A laser's pump chamber is full of cooling water. An end plate closes each end, and a rod and a lamp pass out through it. Design the seal between plate and chamber. Datum: the rod's axis.

- Chamber opening: an oblong 32 × 16 mm with round ends, centred 8 mm from the rod toward the lamp.
- The metal plate seats on the chamber's face. Its recess for the seal is 36.4 × 20.4 mm, of the same shape, and 0.8 mm deep.
- The 4 mm rod is at 0 and the 6 mm lamp at 16 mm. Each has an O-ring in a pocket in the recess's floor, 6.4 mm across at the rod, 8.4 mm at the lamp and 2 mm deep; the pockets are open toward the seal and need closing.
- Deionised water at up to 2.5 bar. A ceramic plate fills the chamber's opening, flush with its face, and shades the seal from the flash.
- Opened for service; two per chamber, 300 a year.

The plate seats metal to face, so the recess alone decides how hard the seal is pressed. A sheet 1 mm thick in a 0.8 mm recess is squeezed by a fifth, whatever the screws' torque, and the fitter has nothing to judge. This holds only if the silicone has room to spread sideways.

Silicone is soft enough to seal at that squeeze and keeps its spring in water. Flat sheet, laser-cut, needs no tool for 300 pieces a year.

The outline is 36 × 20 mm. It overlaps the chamber's opening by 2 mm all round, which is the sealing band, and leaves 0.2 mm to the recess's wall, so the sheet drops in, but it gives hardly any room to spread.

I cut out the middle, but for an eye round each hole, which covers the O-ring's pocket and keeps the ring in place. Rod and lamp pass through the eyes, in holes of 4.3 and 6.3 mm. These need not seal, as the O-rings do that.

Left whole, the sheet would cover the pockets too, but it would be too full for its recess. Silicone spreads but does not shrink: a whole sheet holds 588 mm³, and between recess, chamber face and ceramic plate there are only 490 mm³ beside rod and lamp, and about 20 more in the pockets. It would keep the plate off the chamber's face. So inside an oblong of 31 × 15 mm, only the eyes stay, 9 mm across at the rod and 11 mm at the lamp, each joined to the long sides by two webs 2 mm wide. The eyes overlap the pockets by 1.3 mm all round, and the 350 mm³ that remain have room to spread.

The part in CadQuery (millimetres):

```python
"""Chamber gasket."""

import cadquery as cq

ROD_D = 4
FLASH_X = 16
FLASH_D = 6
CAVITY_BORE = 16
END_PLAY = 0.3
CHAMBER_GASKET_T = 1
GASKET_RIM = 2.2
GASKET_LAP, EYE_RIM, WEB_W = 0.5, 2.5, 2  # how far the rim reaches in over the chamber's opening, and an eye beyond its glass; a web's width

CAVITY_MID = FLASH_X / 2


def cavity_bore(grow, height):
    d = CAVITY_BORE + 2 * grow
    return cq.Workplane("XY").center(CAVITY_MID, 0).slot2D(FLASH_X + d, d).extrude(height)


GLASSES = [(ROD_D, 0), (FLASH_D, FLASH_X)]  # diameter, x
grow = GASKET_RIM - 0.2
t = CHAMBER_GASKET_T

sheet = cavity_bore(grow, t).cut(cavity_bore(-GASKET_LAP, t))  # room for the squeezed silicone to spread
for d, x in GLASSES:  # an eye on two webs closes each O-ring's pocket
    plane = cq.Workplane("XY", origin=(x, 0, 0))
    web = plane.rect(WEB_W, CAVITY_BORE).extrude(t)
    eye = plane.circle(d / 2 + EYE_RIM).extrude(t)
    bore = plane.circle((d + END_PLAY) / 2).extrude(t)
    sheet = sheet.union(web).union(eye).cut(bore)

result = sheet
```
